This is the front wall of the control box on an outdoor carrier. The box holds motor controllers that need air. Heights are from the wall's bottom edge, widths from its centre line.

- Closes a welded U-shaped shell, 596 wide x 178 high outside, whose top corners have a 4 mm outer radius.
- Leaves two recessed switch panels open: from 238 mm out to each side edge, 35 to 142 mm high.
- A drained splash baffle stands behind, out to 128 mm each side and 14 to 164 mm high. It is glued on by 15 mm flanges just outside that width. All air openings must lie in front of it.
- A ledge is welded behind, 8 to 14 mm high.
- At least 35 cm² of air opening; no finger (12 mm) may enter.
- 60 a year.

A flat sheet is enough, since shell, ledge and switch panels stiffen it once welded. I take 2 mm DC01, laser cut, with its edges brushed because people touch them, and powder coat it with the chassis.

The outline follows the shell, including the 4 mm top corners, so the weld runs along a flush edge. The switch recesses are plain notches in both sides.

Air passes through twelve slots of 60 x 6 mm. Each opens 3.5 cm², so together they give 42 cm², and 6 mm keeps fingers out. They stand in four groups of three at 18 mm pitch, centred 86 mm either side of the middle. The slots span 56 to 116 mm sideways and 21 to 152 mm in height, so all of them lie in front of the baffle and above the ledge. Spray can still enter the slots; stopping it is the baffle's job.

The part in CadQuery (millimetres):

```python
"""Box face. y is the height above the ground, so the wall's bottom edge lies at y = 250; z = 0 is its inner side."""

import cadquery as cq

EDGE_BREAK = 0.3  # brushed onto the cut edges of sheets that are too large to tumble
HULL_HALF = 298
BEAM_Z = 468
BEAM_TUBE = (60, 60, 4, 6)
CHASSIS_BOTTOM = BEAM_Z - BEAM_TUBE[1] / 2
BOX_PAD = (50, 20, 10)
BOX_BOTTOM, BOX_TOP, BOX_T = 250, CHASSIS_BOTTOM - BOX_PAD[2], 2
VENT, VENT_X, VENT_Z, VENT_PITCH = (60, 6), 86, (292, 381), 18
RECESS_X = 238
RECESS_Z = (285, 392)
BOTH = (-1, 1)

sheet = (
    cq.Workplane("XY", origin=(0, BOX_BOTTOM, 0))
    .box(2 * HULL_HALF, BOX_TOP - BOX_BOTTOM, BOX_T, centered=(True, False, False))
    .edges("|Z")
    .edges(">Y")
    .fillet(2 * BOX_T)
)

recesses = (
    cq.Workplane("XY")
    .pushPoints([(side * HULL_HALF, sum(RECESS_Z) / 2) for side in BOTH])
    .rect(2 * (HULL_HALF - RECESS_X), RECESS_Z[1] - RECESS_Z[0])
    .extrude(BOX_T)
)

vents = (
    cq.Workplane("XY")
    .pushPoints([(side * VENT_X, z + row * VENT_PITCH) for side in BOTH for z in VENT_Z for row in (-1, 0, 1)])
    .slot2D(*VENT)
    .extrude(BOX_T)
)

result = sheet.cut(recesses).cut(vents).faces("|Z").edges().chamfer(EDGE_BREAK)
```
